People will lift a 4 kg gearmotor by its cable, so something inside must hold the jacket against 40 N, and against pushing and twisting too.

The cable is 9 mm round and lies over a cast cross-rib. Two 7 mm posts, tapped M3, stand 20 mm apart on either side of it; their tops are 3.2 mm above the rib, and these tops are the datum. Above them 6 mm is free before the windings begin. Along the cable a grommet starts 3.8 mm from the posts' centre line.

The jacket should be squeezed by about a fifth, without a sharp edge on it. The motor gets warm inside, and phase wires at 140 V run close by. We build 12,000 a year.

A saddle over the cable, drawn down on the two posts, gives a squeeze that doesn't depend on the fitter: the lugs bottom on the posts and the gap is fixed. The arch is 3.9 mm high inside. With the rib 3.2 mm below the lugs, the jacket is pressed from 9 to 7.1 mm, a little over a fifth. The inside is 10 mm wide with corners of 3.4 mm radius, so the jacket can spread sideways.

PA6 with 30% glass is tough, stiff enough for the arch and insulating, which suits the wires nearby. The wall over the cable is 1.7 mm, for a total height of 5.6 mm under the 6 available. The lugs are 2.6 mm thick with 3.2 mm holes.

The clamp is 7 mm wide, as wide as its posts, and ends 0.3 mm short of the grommet. It moulds in one straight pull. Square ends on the arch would press a sharp edge into the jacket on both sides, so both inner edges have a radius of 0.8 mm. The same pull still frees them, and the 5.2 mm between them keep the full squeeze. The hold, and marks from the arch's rounded ends, are to be tested.

The part in CadQuery (millimetres):

```python
"""Cable clamp. A saddle whose lugs lie on z = 0; the cable runs along x."""

import math
import cadquery as cq

M3_CLEAR = 3.2
CLAMP_SPAN = 20
CLAMP_W, CLAMP_T, CLAMP_ARCH_T = 7, 2.6, 1.7
CLAMP_GAP_W, CLAMP_GAP_H = 10, 3.9
CLAMP_EDGE = 0.8  # radius at both ends of the arch, where it presses into the jacket


def slope(length, degrees):
    return length * math.tan(math.radians(degrees))


def clamp_arch(grow, amount):
    """The room under the clamp, or with its wall the outside, seen along the cable."""
    wide, high = CLAMP_GAP_W / 2 + grow, CLAMP_GAP_H + grow
    return (
        cq.Workplane("YZ")
        .polyline([(-wide, 0), (wide, 0), (wide - slope(high, 5), high), (slope(high, 5) - wide, high)])
        .close()
        .extrude(amount, both=True)
        .edges("|X and >Z")
        .fillet(CLAMP_GAP_H - 0.5 + grow)
    )


plan = (
    cq.Workplane("XY")
    .slot2D(CLAMP_SPAN + CLAMP_W, CLAMP_W, 90)
    .extrude(CLAMP_GAP_H + CLAMP_ARCH_T, taper=1)
)
clamp = (
    cq.Workplane("XY")
    .box(CLAMP_W, CLAMP_SPAN + CLAMP_W, CLAMP_T, centered=(True, True, False))
    .union(clamp_arch(CLAMP_ARCH_T, CLAMP_W / 2))
    .intersect(plan)
    .cut(clamp_arch(0, CLAMP_W))
)
# the arch's inner edges, at both ends
clamp = (
    clamp.edges()
    .filter(
        lambda e: abs(e.Center().x) > CLAMP_W / 3
        and abs(e.Center().y) < CLAMP_GAP_W / 2
        and e.Center().z < CLAMP_GAP_H + 0.1
    )
    .fillet(CLAMP_EDGE)
)
holes = cq.Workplane("XY").rarray(1, CLAMP_SPAN, 1, 2).circle(M3_CLEAR / 2).extrude(CLAMP_T)

result = clamp.cut(holes)
```
